A heavy winding machine's column stands on a base frame under a 20 mm plate. Three like members cross the frame beneath the column's main walls. Design that member.

Distances run from the frame's front edge:

- The members lie between two side tubes, 2,960 apart. Feet and plate leave a height of 100.
- Above them: a cradle from 1,025 to 1,285, and two bearing walls, 1,285 to 1,310 and 2,290 to 2,315.
- A pit for turning parts ends at 1,010. Nothing may project into it.
- Four feet, 300 × 300, have their middles at 975, and at 720 and 1,120 to either side of the centreline. The first member must reach over their rear edges.
- Load: column and rotor, 17,800 kg by estimate. If these four feet bear it all, each takes 17,800 × 9.81 / 4 = 44 kN.
- Cables run under one side tube and up through the plate, between 1,800 and 2,230. This way must stay free.

Need: 30 a year.

Square tube of 100 × 100 with 6 mm walls fills the height between feet and plate, so both can be welded straight to it. It is S235, sawn square to 2,960 and fitted between the side tubes. A closed section also resists twisting when a wall above doesn't stand exactly over its middle.

The 100 width lets one size serve all three places. With middles at 1,080, 1,310 and 2,300, the first tube lies under the cradle's front part and starts 20 behind the pit. The second carries the seam between cradle and front bearing wall, and the third the rear wall.

The first tube's front wall stands on the feet. Even if it alone took a foot's whole load, it would see 44,000 / (6 × 300) = 24 N/mm². The tube has no holes. The cables' way stays free, as the second tube ends at 1,360 and the third starts at 2,250.

The part in build123d (millimetres):

```python
"""Base cross."""

from math import radians, tan
from build123d import *

def about(size, middle=0):
    return (middle - size / 2, middle + size / 2)


BASE_W = 3160
BASE_TUBE = 100
BASE_WALL = 6
CUT = Mode.SUBTRACT


def rounded_face(plane, outline):
    """A sketch of corners (u, v) or (u, v, radius)."""
    with BuildSketch(plane) as face:
        Polygon([corner[:2] for corner in outline], align=None)
        for u, v, radius in (corner for corner in outline if len(corner) == 3):
            fillet(face.vertices().sort_by_distance((u, v, 0))[0], radius)
    return face.sketch


def prism(axis, outline, span, mode=Mode.ADD):
    """An outline extruded along an axis."""
    plane = {"X": Plane.YZ.offset(min(span)), "Y": Plane.XZ.offset(-max(span)), "Z": Plane.XY.offset(min(span))}[axis]
    extrude(rounded_face(plane, outline), abs(span[1] - span[0]), dir=plane.z_dir, mode=mode)


def oblong(u, v, radius):
    return [(u[0], v[0], radius), (u[1], v[0], radius), (u[1], v[1], radius), (u[0], v[1], radius)]


def box_tube(length, width, height, wall, start=0, end=0):
    """Tube along x, from y = 0 to its width, centred in height. Mitres shorten the side at y = width."""
    with BuildPart() as tube:
        prism("X", oblong((0, width), about(height), 1.5 * wall), (0, length))
        prism("X", oblong((wall, width - wall), about(height - 2 * wall), 0.5 * wall), (0, length), CUT)
        if start or end:
            prism("Z", [(0, 0), (length, 0), (length - width * tan(radians(end)), width), (width * tan(radians(start)), width)], about(height + 2), Mode.INTERSECT)
    return tube.part


length = BASE_W - 2 * BASE_TUBE
mitre = 0

result = box_tube(length, BASE_TUBE, BASE_TUBE, BASE_WALL, mitre, mitre)
```
